Close the rear of an oil-filled thruster pod, eight to a vehicle, 96 a year.

Datum is the pod's rear face, depths going in. The pod is 72 mm outside. Its bore is 64.5 mm for the first 10 mm, then narrows to a 63 mm sealing bore from 12.5 to 31.5 mm deep. Three countersunk M4 holes pass radially through the wall, 6 mm deep, 120° apart. A motor drive, 46 × 26 mm, stands in the middle up to 17 mm below the face, and its screw heads up to 14. The plate that it stands on is 31 mm deep.

Three fittings go in from behind: a power lead's connector, M16x1.5 with an 18 mm stem and a 24 mm flange; an oil hose elbow, M10x1; and a bleed plug, M10x1, which also carries the pod's zinc anode. The oil is held 0.3 bar above the sea, at any depth to 300 m.

Oil pressure follows the sea, so only 0.3 bar acts outward: 0.03 × 3117 mm² = 94 N. Three M4 screws hold that easily, and fittings rather than strength set the shape.

I turn it from 6061 bar and hard anodise it, with the threads and the anode's seat masked so that the zinc touches bare metal. The end is 25 mm thick, which gives the 18 mm connector stem full thread and leaves solid metal for the radial screws. Those sit midway between the ports, so no hole meets another.

The connector is 12 mm off centre and the two M10 ports 19 mm off, 120° apart, which keeps the flanges clear of each other. In front, a 54 mm cavity clears the drive's corners, and its floor is 2 mm above the screw heads. The spigot is 30 mm long and stops 1 mm short of the drive's plate, so that the cap seats on the pod's rear face only. At 31 mm it would meet the plate just as the flange meets the pod, with no gap for tolerances.

The spigot is 62.95 mm with one 2 mm O-ring, squeezed by a fifth. Where the screws enter, the cap is 64.45 mm to suit the wider mouth, so the O-ring passes the pod's screw holes untouched.

CAD program (CadQuery, mm):

```python
"""Pod cap. Z runs along the pod's axis and out of its rear; the pod's rear face is at z = 253, so a depth in the brief is 253 - z."""

import cadquery as cq

POD_D = 72
POD_REAR = 253
POD_END = 266
POD_PLATE_Z = 211
CAP_SCREW_Z = 247
CAP_RING_Z = 235
POD_SEAL_BORE = 63
PITCH = {4: 0.7}
RELIEF = 1.5                                # a bore is this much wider where screw holes break into it, so that the O-ring passes them untouched


def groove(d, bore, z, cord=2):
    """An O-ring's groove in a spigot, toward +z, for a squeeze of a fifth."""
    floor, width = bore - 1.6 * cord, cord + 0.6
    return [(d / 2, z - width / 2), (floor / 2, z - width / 2), (floor / 2, z + width / 2), (d / 2, z + width / 2)]


CAP_LAND = POD_SEAL_BORE - 0.05 + RELIEF
CAP_FRONT = POD_PLATE_Z + 11 + 1            # 1 mm clear of the drive's plate, which is 11 thick: the cap seats on the pod's rear face only

spigot_r = (POD_SEAL_BORE - 0.05) / 2
land_r = CAP_LAND / 2
pod_r = POD_D / 2

# Radius and z round the turned profile, chamfers included
profile = [
    (27, CAP_FRONT + 0.4), (27.4, CAP_FRONT),
    (spigot_r - 1, CAP_FRONT), (spigot_r, CAP_FRONT + 1),
    *groove(POD_SEAL_BORE - 0.05, POD_SEAL_BORE, CAP_RING_Z),
    (spigot_r, 243.5),
    (land_r - 0.4, 243.5), (land_r, 243.9),
    (land_r, POD_REAR),
    (pod_r - 1, POD_REAR), (pod_r, POD_REAR + 1),
    (pod_r, POD_END - 5), (pod_r - 5, POD_END),
    (0, POD_END), (0, 241), (27, 241),
]
cap = cq.Workplane("XZ").polyline(profile).close().revolve(360, (0, 0), (0, 1))

# lead, oil hose, bleed
cap = (
    cap.copyWorkplane(cq.Workplane("XY", origin=(0, 0, POD_END)))
    .pushPoints([(12, 0)])
    .hole(16)
    .polarArray(19, 120, 120, 2)
    .hole(10)
)

# Blind M4 screw holes in the land; each ends in the drill's point
depth = 9.8
core = 4 - PITCH[4]
deep = depth + 2.5 * PITCH[4]
screw_hole = (
    cq.Workplane("XZ", origin=(0, 0, CAP_SCREW_Z))
    .polyline([
        (land_r + 0.5, 0), (land_r + 0.5, 2),
        (land_r - depth, 2), (land_r - depth, core / 2),
        (land_r - deep, core / 2), (land_r - deep - 0.3 * core, 0),
    ])
    .close()
    .revolve(360, (0, 0), (1, 0))
)
for angle in (60, 180, 300):
    cap = cap.cut(screw_hole.rotate((0, 0, 0), (0, 0, 1), angle))

result = cap
```
